One of two arms that carry the lid over a pool robot's filter. Datum: the hinge pin's axis; aft and up are positive.

- Pin: 4 mm, stainless, held in two lugs of the fixed deck that stand 4.8 mm apart at their narrowest.
- Deck: its edge lies aft of the pin, with its farthest corner 32 mm from the axis, 30.5 aft and 10 up. A ledge under this edge reaches 6 mm farther aft, with a 5 mm wide notch for the arm.
- Lid: two bosses end 4.5 mm below the axis, 50 and 68 mm aft, cored for 3.5 mm screws from below.
- Motion: 0 to 94 degrees, by hand. The arms are the stop: fully open, they bear on the underside of the deck's edge, 30.5 mm aft and 7 up.
- Load: a 20 N push on the open lid, 224 mm from the pin, shared by both arms: 2.2 N m each.
- Wet with chlorinated or salt water.
- 40,000 a year.

A straight arm from pin to lid would strike the deck's edge as the lid opens. This one is a goose neck: it drops from the pin, then curves round and up to the lid. Its inner radius of 35 mm about the pin clears the deck's corner, at 32 mm, through the whole swing. At 94 degrees the straight part next to the pin meets the deck's edge from below and stops the lid.

The lugs allow 4.8 mm, so the arm is 4 mm thick and gets its strength from depth. The neck is 10 mm deep: 2,240 N mm / (4 x 10² / 6) = 34 MPa, which suits glass-filled PBT. That also takes up little water.

The foot is 10 mm deep too, and swells to 8 mm round each 3.9 mm screw hole. The pin's hole is 4.24 mm, a loose fit that sand and moulding tolerance don't jam.

It is injection moulded flat, parting in its middle plane, with one slide for the two screw holes. It is symmetrical, so one mould serves both sides.

The part in FreeCAD (millimetres):

```python
"""Hinge arm. A goose neck that carries the lid clear of the deck, about its pin along X."""

from math import cos, radians, sin
import FreeCAD as App
import Part
from FreeCAD import Vector

DOWN = Vector(0, 0, -1)
BOSS = 7.6
CLEAR = 3.9
HINGE_Y = 92
HINGE_Z = 213.5
HINGE_PIN = (4, 14)
ARM = 4
ARM_R = (35, 45)
ARM_SWEEP = 87
ARM_SCREWS_Y = (142, 160)
ARM_FOOT_Z = 209


def peg(places, way, d, length):
    """Round bosses, or cored holes to cut: d across at each place, and running along way."""
    return [Part.makeCylinder(d / 2, length, place, way) for place in places]


def polar(r, angle, side=0):
    """A point on the arm's -X face: r out from the pin at angle, and side across from there."""
    c, s = cos(radians(angle)), sin(radians(angle))
    return Vector(-ARM / 2, r * c - side * s, r * s + side * c)


def arc(*points):
    return Part.Arc(*points).toShape()


def plate(*edges):
    """The closed outline, as thick as the arm."""
    return Part.Face(Part.Wire(edges)).extrude(Vector(ARM, 0, 0))


inner, outer = ARM_R
foot, depth, screws = ARM_FOOT_Z - HINGE_Z, outer - inner, [y - HINGE_Y for y in ARM_SCREWS_Y]

# the neck
start, end = -ARM_SWEEP, -9
middle = (start + end) / 2
neck = plate(
    arc(polar(inner, start), polar(inner, middle), polar(inner, end)),
    Part.makeLine(polar(inner, end), polar(outer, end)),
    arc(polar(outer, end), polar(outer, middle), polar(outer, start)),
    Part.makeLine(polar(outer, start), polar(inner, start)),
)

# the round-ended link from the pin to the neck
r = depth / 2
near = (outer - 5) / 2 - (outer - 5.4) / 2
far = (outer - 5) / 2 + (outer - 5.4) / 2
low, high = -2 - r, -2 + r
link = plate(
    Part.makeLine(polar(near, start, low), polar(far, start, low)),
    arc(polar(far, start, low), polar(far + r, start, -2), polar(far, start, high)),
    Part.makeLine(polar(far, start, high), polar(near, start, high)),
    arc(polar(near, start, high), polar(near - r, start, -2), polar(near, start, low)),
)

pin = Vector(-ARM / 2, 0, 0)
eye = Part.makeCylinder(4.6, ARM, pin, Vector(1, 0, 0))
bar = Part.makeBox(ARM, screws[1] - inner + 0.5, depth, Vector(-ARM / 2, inner - 0.5, foot - depth))
pin_hole = Part.makeCylinder(HINGE_PIN[0] / 2 + 0.12, ARM, pin, Vector(1, 0, 0))

places = [Vector(0, y, foot) for y in screws]
arm = neck.multiFuse([link, eye, bar] + peg(places, DOWN, BOSS + 0.4, depth)).removeSplitter()
for hole in [pin_hole] + peg(places, DOWN, CLEAR, depth):
    arm = arm.cut(hole)

result = arm.removeSplitter()
Part.show(result)
```
